Under an underwater drone's round core hangs a row of equipment, and this part carries it. It works in fresh and sea water; 1,000 are needed a year.

Datum: the lowest point of the core, 101.6 mm across, at the axis of an M4 thread that points down from the core's end cap.

- A tool holder, 14 mm ahead, with M4 threads 17 mm to each side. It hangs 49 N, doubled by jerks.
- A sonar, 36 mm aft, with M4 threads 20 mm to each side. Its lead rises 45 mm aft and must pass with its 14.5 mm plug on.
- Zinc trim discs on two M4 studs, 43 mm ahead and 18 mm to each side, up to 0.2 kg together. They are also the anodes of the wetted aluminium, so their studs must touch bare metal in this part.
- An upright bracket whose front face is 61 mm aft, with 3.4 mm holes 14 mm to each side and 10.8 mm up. Its screws come from behind.

Everything hangs below one line and ties to an upright bracket aft, so a flat plate with two tabs bent up does the job. It is laser-cut from 3.04 mm 5052-H32, which bends without cracking, and then anodised. The two M4 threads for the studs are tapped after anodising, as its coating would insulate the zinc from the plate.

The plate is 52 mm wide, which leaves 3.75 mm of metal outside the sonar's screw holes. The worst bending is at the core's screw: 98 N x 14 mm, plus a little from the discs, on 47.5 mm of net width gives about 20 MPa. The alloy yields near 190.

The tabs are 12 mm wide, with a 16 mm slot between them that runs forward into the plate. The sonar's plug passes there, so the sonar can be fitted with its lead already sealed on.

M3 threads in the tabs take the bracket's screws from behind, and M4 threads in the plate hold the studs, so no loose nuts are needed on top. Sonar, tool holder and core have plain 4.5 mm holes.

The part in build123d (millimetres):

```python
"""Keel. X points to port, Y aft and Z up; the brief's datum is at (0, -15, 31.2), on the plate's top."""

from collections import namedtuple
from build123d import *

Y = Vector(0, 1, 0)
Z = Vector(0, 0, 1)
SIDES = (1, -1)  # port, starboard
COARSE = {2: 0.4, 2.5: 0.45, 3: 0.5, 4: 0.7}
Bore = namedtuple("Bore", "at along d depth pitch blind sink reamed", defaults=(0, False, 0, False))
Flange = namedtuple("Flange", "start end way length flare", defaults=(0,))  # a square bend on the base's edge, up (1) or down (-1)
Sheet = namedtuple("Sheet", "plane thickness outline flanges holes drilled slots windows", defaults=((), (), (), (), ()))
LEAD_D = 5
CORE_Z = 82
CORE_REAR = -11
CORE_R = 50.8
CAP_T = 8
T = 3.04
DOCK_Y = 46
KEEL_Z = CORE_Z - CORE_R - T
LOG_Y = 21
LOG_SCREW_X = 20
LOG_LEAD_Y = 30
TOOL_Y = -29
TOOL_SCREW_X = 17
WEIGHT_X = 18
WEIGHT_Y = -58


def sided(point, side):
    return Vector(side * Vector(point).X, Vector(point).Y, Vector(point).Z)


def pairs(*points):
    return [sided(p, s) for p in points for s in SIDES]


def whole(half):
    """An outline from its port half."""
    return [*half, *((-p[0], *p[1:]) for p in half[::-1])]


def oblong(x, y, w, h, r=0):
    return [(x + i * w / 2, y + j * h / 2, *([r] if r else [])) for i, j in ((-1, -1), (1, -1), (1, 1), (-1, 1))]


def tapped(at, along, d, depth, blind=False, pitch=0):
    return Bore(Vector(at), Vector(along), d, depth, pitch or COARSE[d], blind)


KEEL_DOCK_FIXINGS = pairs((14, DOCK_Y, 42))
LOG_FIXINGS = pairs((LOG_SCREW_X, LOG_Y, KEEL_Z))
TOOL_FIXINGS = pairs((TOOL_SCREW_X, TOOL_Y, KEEL_Z))
WEIGHT_FIXINGS = pairs((WEIGHT_X, WEIGHT_Y, KEEL_Z))
CAP_MIDDLE = CORE_REAR - CAP_T / 2


def both_flanges(*flanges):
    return [g for f in flanges for g in (f, f._replace(start=(-f.end[0], f.end[1]), end=(-f.start[0], f.start[1])))]


KEEL_TAB = Flange((20, DOCK_Y - 2 * T), (8, DOCK_Y - 2 * T), 1, 13)
KEEL = Sheet(Plane.XY.offset(KEEL_Z), T, whole([(26, WEIGHT_Y - 9, 8), (26, DOCK_Y - 10, 2), (20, DOCK_Y - 10), *KEEL_TAB[:2], (8, LOG_LEAD_Y - 6, 4)]), both_flanges(KEEL_TAB),  # the log is the sonar; its plug passes between the tabs
             [(Vector(0, CAP_MIDDLE, KEEL_Z), 4.5), *((p, 4.5) for p in LOG_FIXINGS + TOOL_FIXINGS)],
             [*(tapped(p, -Y, 3, T) for p in KEEL_DOCK_FIXINGS), *(tapped(p, Z, 4, T) for p in WEIGHT_FIXINGS)])


def rounded(points):
    """A face through corners (x, y) or (x, y, radius)."""
    if sum(a[0] * b[1] - b[0] * a[1] for a, b in zip(points, [*points[1:], points[0]])) < 0:
        points = points[::-1]
    face = Face(Wire.make_polygon([p[:2] for p in points]))
    for p in points:
        if len(p) > 2:
            face = face.fillet_2d(p[2], [face.vertices().sort_by_distance((*p[:2], 0))[0]])
    return face


def drill(holes):
    tools = []
    for h in holes:
        start = Plane(h.at - h.along * 0.3, z_dir=h.along)
        tools.append(Solid.make_cylinder(h.d / 2, h.depth + (0.3 if h.blind else 0.6), start))
        if h.blind and h.pitch:
            tools.append(Solid.make_cylinder((h.d - h.pitch) / 2, h.depth + 0.3 + 1.6 * h.pitch, start))
        if h.sink:
            tools.append(Solid.make_cone(h.sink / 2 + 0.3, 0, h.sink / 2 + 0.3, start))
    add(tools, mode=Mode.SUBTRACT)


def leaves(sheet):
    """The base and each flange of a sheet piece: its plane, and its outline with holes."""
    t, out = sheet.thickness, [(sheet.plane, rounded(sheet.outline))]
    for f in sheet.flanges:
        a, b = (sheet.plane.from_local_coords(p) for p in (f.start, f.end))
        along, up, width = (a - b).normalized(), sheet.plane.z_dir, (b - a).length
        root = b + up.cross(along) * (2 * t if f.way > 0 else t) + up * (2 * t if f.way > 0 else -t)
        edge = [(width, 0), *([(width, 2), (width + f.flare, 2, 2)] if f.flare else []), (width + f.flare, f.length, 3)]
        out.append((Plane(root, x_dir=along, z_dir=along.cross(up * f.way)), rounded([*edge, *((width - p[0], *p[1:]) for p in edge[::-1])])))
    for plane, face in out:
        for p, q in ([plane.to_local_coords(p) for p in slot] for slot in sheet.slots):
            if -0.1 < p.Z < t + 0.1 and face.is_inside((p.X, p.Y, 0)):
                face = (face - Plane((p.X, p.Y, 0), x_dir=(q.X - p.X, q.Y - p.Y, 0), z_dir=Z) * rounded(oblong(10, 0, 20 + LEAD_D, LEAD_D, 2))).face()
        spots = [(plane.to_local_coords(p), d) for p, d in sheet.holes]
        rims = [Wire.make_circle(d / 2, Plane((p.X, p.Y, 0))) for p, d in spots if -0.1 < p.Z < t + 0.1 and face.is_inside((p.X, p.Y, 0))]
        yield plane, Face(face.outer_wire(), rims + [rounded(w).outer_wire() for w in sheet.windows if plane is sheet.plane])


def fold(sheet):
    t = sheet.thickness
    for plane, face in leaves(sheet):
        extrude(plane * face, t, dir=plane.z_dir)
    for f in sheet.flanges:
        at = lambda p, z: sheet.plane.from_local_coords((*p, z))
        edge = Face(Wire.make_polygon([at(f.start, 0), at(f.end, 0), at(f.end, t), at(f.start, t)]))
        revolve(edge, Axis(at(f.start, 2 * t if f.way > 0 else -t), (at(f.start, 0) - at(f.end, 0)) * f.way), 90)


sheet = KEEL

with BuildPart() as part:
    fold(sheet)
    if sheet.drilled:
        drill(sheet.drilled)

result = part.part
```
